Background: a drone's arm swings 110° by hand, and a sprung cam inside its knuckle holds it shut. The cam turns with the arm and slides along the hinge axis. Datum: hinge axis, z = 0 at the root of the fixed teeth, z up.

- Fixed ABS teeth: three, 0.8 mm high, radii 1.7 to 3.05 mm, each 40° wide on top and 80° at the root.
- Arm's bore: 7.5 mm at its narrowest, up to z 3.6. Three keys in it, 1.0 mm wide, reach in to radius 3.2; folded, they stand 5° short of the fixed teeth's centres.
- Pin: 2.5 mm.
- Spring: 6 mm outside, 7.25 long when free, 11.9 N/mm, upper end held at z 8.1. It should press with about 21 N when folded.
- The arm must stay shut in a bag, yet open easily by hand; rotor 89 mm from the hinge.
- 120,000 a year.

Acetal slides well on ABS without much wear, and at this number a moulded cam costs little and carries its teeth and key slots from the tool.

The spring sets the thickness. For 21 N it is shortened by 1.75 mm to 5.5, so its lower end stands at z 2.6. Taking off the 0.8 mm tooth and the 0.2 mm by which the cam is lifted 5° short of mesh leaves a disc of 1.6 mm.

The three teeth copy the fixed ones and stand midway between the key slots, so they fall into the gaps. Their ramps rise 0.8 mm in 20°, about 44° at the mean radius. Without friction that holds 21 x 0.97 x 2.4 = 49 N·mm, or 0.55 N at the rotor; friction adds to it.

The slots start at radius 3.15, outside the teeth, and are 1.1 mm wide. The disc is 7.4 mm across with a 2.65 mm hole. A flat 0.5 mm deep keeps the gate's stub off the bore.

CAD program (CadQuery, mm):

```python
"""Hinge cam. A face cam that slides on the arm's keys; with the fixed teeth it makes the hinge's detent.
Drawn upside down, from its back at z = 0 with the teeth up; in the hinge the teeth point down, and folded its back is at z 2.6"""

import math
import cadquery as cq

PLAY = 0.15
PIN_D = 2.5
CAM_D = 7.4
CAM_BASE = 1.6
CAM_LIFT = 0.8
CAM_RAMP = 20
CAM_TEETH = 3
CAM_TRACK = (1.7, 3.05)
CAM_FLAT = 0.5                              # a flat on the cam's rim keeps its gate off the arm's bore
KEY_WIDE = 1.0
KEY_R = 3.2


def polar(r, angle):
    return r * math.cos(math.radians(angle)), r * math.sin(math.radians(angle))


def sector(r0, r1, start, end, z=0):
    """An outline between two radii and two angles."""
    return (
        cq.Workplane("XY", origin=(0, 0, z))
        .moveTo(*polar(r1, start))
        .threePointArc(polar(r1, (start + end) / 2), polar(r1, end))
        .lineTo(*polar(r0, end))
        .threePointArc(polar(r0, (start + end) / 2), polar(r0, start))
        .close()
        .val()
    )


def cam_teeth(body, root):
    """Three teeth with a ramp on each side."""
    half = 90 / CAM_TEETH
    for k in range(CAM_TEETH):
        mid = 90 + k * 360 / CAM_TEETH
        outlines = [
            sector(*CAM_TRACK, mid - half - way * CAM_RAMP / 2, mid + half + way * CAM_RAMP / 2, z)
            for way, z in ((1, root), (-1, root + CAM_LIFT))
        ]
        body = body.union(cq.Workplane(obj=cq.Solid.makeLoft(outlines, True)))
    return body


cam = (
    cq.Workplane("XY")
    .circle(CAM_D / 2)
    .circle((PIN_D + PLAY) / 2)
    .extrude(CAM_BASE)
)
keyways = (
    cq.Workplane("XY")
    .polarArray(KEY_R + 0.45, -90, 360, CAM_TEETH)
    .rect(1, KEY_WIDE + 0.1)
    .extrude(CAM_BASE)
)
flat = (
    cq.Workplane("XY")
    .center(0, CAM_D - CAM_FLAT)
    .rect(CAM_D, CAM_D)
    .extrude(CAM_BASE)
)
cam = cam.cut(keyways).cut(flat)

result = cam_teeth(cam, CAM_BASE)
```
